An operator's screen and keyboard, about 6 kg, stand on a steel tube arm that swings by hand on an aluminium bracket. This part is the arm's foot and turns in the bracket. Take the bracket's top face, on the swing axis, as datum. Below it is a 40 mm bore, 46 mm deep. On it stands a stop lug 5 mm high and 6 mm wide with round ends, whose centre line runs on a 24 mm radius from 85 to 95°. The arm must swing from -40 to +20° and stop on that lug. The arm's tube, 60 mm outside with a 3 mm wall, starts 6 mm above the datum. Two 4 mm cables with their plugs pass down the middle. Someone may lean on the keyboard with 100 N, 320 mm from the axis; with the console's own weight that makes about 40 N m. The arm must lift out. We build 120 a year.

One turned piece does three jobs: journal, thrust face and swing stop. S235 welds to the tube and runs dry in the aluminium at hand speed. The journal stays unpainted.

The journal is 39.94 mm in diameter and uses the full 46 mm depth. A tilting moment of 40 N m presses the bore's edges with about 6 x 40,000 / (40 x 46²) = 2.8 MPa, so a separate bush is not needed. Nothing holds the journal down, so the arm lifts out. A 28 mm bore passes the cables and leaves 6 mm of wall.

The flange is 64 mm across, which gives a 2 mm ledge round the tube for the weld, and 6 mm thick, so it clears the 5 mm lug. A curved slot, 6.4 mm wide, is milled through it on the 24 mm radius. Its ends meet the lug at -40 and +20°. A 100 N push at 320 mm puts 1,330 N on the lug, about 44 MPa over its 5 x 6 mm end.

The part in CadQuery (millimetres):

```python
"""Arm pivot."""

import math

import cadquery as cq


def about(middle, size):
    return middle - size / 2, middle + size / 2


ARM_BEARING = 40
PIVOT_L = 46
ARM_SWING = (-40, 20)
LUG_R = 24
LUG_ANGLES = about(90, 10)
LUG_W = 6


def polar(radius, angle):
    return radius * math.cos(math.radians(angle)), radius * math.sin(math.radians(angle))


def turned_pivot():
    """As it leaves the lathe."""
    bearing_r = ARM_BEARING / 2 - 0.03
    return (
        cq.Workplane("XZ")
        .polyline([
            (14, -PIVOT_L),
            (bearing_r - 1, -PIVOT_L),
            (bearing_r, -PIVOT_L + 1),
            (bearing_r, 0),
            (32, 0),
            (32, 6),
            (14, 6),
        ])
        .close()
        .revolve(360, (0, 0, 0), (0, 1, 0))
    )


# its ends meet the bracket's lug
start = LUG_ANGLES[0] - ARM_SWING[1] + 0.45
end = LUG_ANGLES[1] - ARM_SWING[0] - 0.45
middle = (start + end) / 2
inner_r, outer_r = about(LUG_R, LUG_W + 0.4)

slot = (
    cq.Workplane("XY")
    .moveTo(*polar(inner_r, start))
    .threePointArc(polar(inner_r, middle), polar(inner_r, end))
    .tangentArcPoint(polar(outer_r, end), relative=False)
    .threePointArc(polar(outer_r, middle), polar(outer_r, start))
    .tangentArcPoint(polar(inner_r, start), relative=False)
    .close()
    .extrude(6)
)

result = turned_pivot().cut(slot)
```
